Each digit of an air-driven glove has a bellows along its back. This part anchors the bellows' root to the hand, and we need 150,000 a year.

Datum: the bellows' axis, with x = 0 at the front face of the end fitting's collar, pointing to the fingertip. The fitting has an 8 mm collar behind x = 0, a stem 5 mm in diameter to x = 1.7 mm, and then a 16.4 mm flange. From x = 3.7 to 13.2 mm the bellows' neck is 14 mm in diameter; beyond that come 20 mm folds. Below lies a pad of rubbery plastic, 13 mm wide and 5.5 mm thick, with its flat top 12.5 mm under the axis from x = -0.7 to 13.9 mm. It may have holes, and is sewn to cloth. Neighbouring digits are 23 mm apart. The bellows pushes and pulls with up to 14.6 N at every stroke, and must go in from the side.

The thrust changes sign at each stroke and acts 12.5 mm above the pad, so the part must resist tipping. Two barbed studs, 8 mm apart, take it as a couple of 14.6 x 12.5 / 8 = 23 N. On a 3.2 mm stud that is under 3 MPa. Their 4.8 mm heads snap into the pad from above.

The body is a frame 13 mm long, 16 mm wide and 22.5 mm high, with 1.5 mm walls, open to both sides so that the fitting's flange can enter. The rear wall sits between flange and collar and carries the load both ways. Beside its slot 5.5 mm of width is left; taken as a beam held at both ends, it sees about 17 MPa. But its upper end is held only through the roof and the front wall, which has just 1 mm left beside the neck. With no help from there, the rear wall's foot carries 14.6 x 11 = 161 N mm on 16 x 1.5 mm, or 27 MPa. Acetal stands about 30 MPa for a million reversals, so the wall will do, with little to spare. The feet of the walls are rounded to R1.5 inside, since they bend at each stroke.

The slots' mouths are narrower than their seats: 4.2 mm for the 5 mm stem, and 12.6 mm for the neck. The bellows snaps in sideways. Acetal suits the snaps and the repeated bending. The mould draws through the open sides, with a slide for each slot.

CAD program (CadQuery, mm):

```python
"""Root block. Its x = 0 lies 9.1 mm ahead of the brief's datum, toward the fingertip, and the bellows' axis is at z = 16."""

import cadquery as cq

AXIS_H = 16  # bellows axis over z = 0
NECK_D = 14
PAD_H = 5.5
STUD_D, STUD_HEAD_D, STUD_CATCH, STUD_PITCH = 3.2, 4.8, 2.3, 8  # the root block's studs
BLOCK_W, BLOCK_TOP, BLOCK_WALL, BLOCK_MOUTH = 16, 26, 1.5, 12.6
ROOT_BLOCK_X = (-9, 4)
WINDOW_R = 0.3
ROOT_FILLET = 1.5
STEM_D = 5
STEM_MOUTH = 4.2
ROOT_SLOTS = list(zip(ROOT_BLOCK_X, (STEM_D, NECK_D), (STEM_MOUTH, BLOCK_MOUTH)))
NEOPRENE = 2


def outline(left, right, bottom, top, bottom_radius, top_radius):
    """A rectangle with its bottom and top corners rounded."""
    return (
        cq.Sketch()
        .polygon([(left, bottom), (right, bottom), (right, top), (left, top), (left, bottom)])
        .vertices("<Y")
        .fillet(bottom_radius)
        .reset()
        .vertices(">Y")
        .fillet(top_radius)
        .reset()
    )


def stud():
    """A barbed stud that snaps into the root pad."""
    foot = STUD_CATCH - 1.5
    profile = [
        (0, foot),
        ((STUD_D - 0.4) / 2, foot),
        (STUD_HEAD_D / 2, STUD_CATCH - 0.3),
        (STUD_HEAD_D / 2, STUD_CATCH),
        (STUD_D / 2, STUD_CATCH),
        (STUD_D / 2, PAD_H + 0.5),
        (0, PAD_H + 0.5),
    ]
    return cq.Workplane("XZ").polyline(profile).close().revolve(360, (0, 0), (0, 1))


def block_feet(span, pitch):
    return [sum(span) / 2 + side * pitch / 2 for side in (-1, 1)]


def block_slot(x, width, mouth):
    """The seat in a block's wall at x, and the way in to it from the side, which is narrower than the seat."""
    lip, flare = width / 2, (width - mouth) / 2
    return (
        cq.Workplane("YZ", origin=(x, 0, AXIS_H))
        .circle(width / 2 + 0.02)
        .extrude(BLOCK_WALL + 0.4, both=True)
        .polyline([
            (0, -mouth / 2),
            (0, mouth / 2),
            (-lip, mouth / 2),
            (-BLOCK_W / 2, mouth / 2 + flare / 2),
            (-BLOCK_W / 2, -mouth / 2 - flare / 2),
            (-lip, -mouth / 2),
        ])
        .close()
        .extrude(BLOCK_WALL + 0.4, both=True)
    )


span = ROOT_BLOCK_X
sole = PAD_H - NEOPRENE

rear, front, floor, roof = span[0] + BLOCK_WALL, span[1] - BLOCK_WALL, sole + BLOCK_WALL, BLOCK_TOP - BLOCK_WALL
block = (
    cq.Workplane("XZ")
    .placeSketch(outline(span[0], span[1], sole, BLOCK_TOP, 0.3, 2))
    .extrude(BLOCK_W / 2, both=True, taper=0.6)
)
# the window widens toward both sides
window = (
    cq.Workplane("XZ")
    .placeSketch(outline(rear, front, floor, roof, ROOT_FILLET, WINDOW_R))
    .extrude(BLOCK_W / 2, both=True, taper=-0.6)
)
result = block.cut(window)

for slot in ROOT_SLOTS:
    result = result.cut(block_slot(*slot))
for x in block_feet(ROOT_BLOCK_X, STUD_PITCH):
    result = result.union(stud().translate((x, 0, -NEOPRENE)))
```
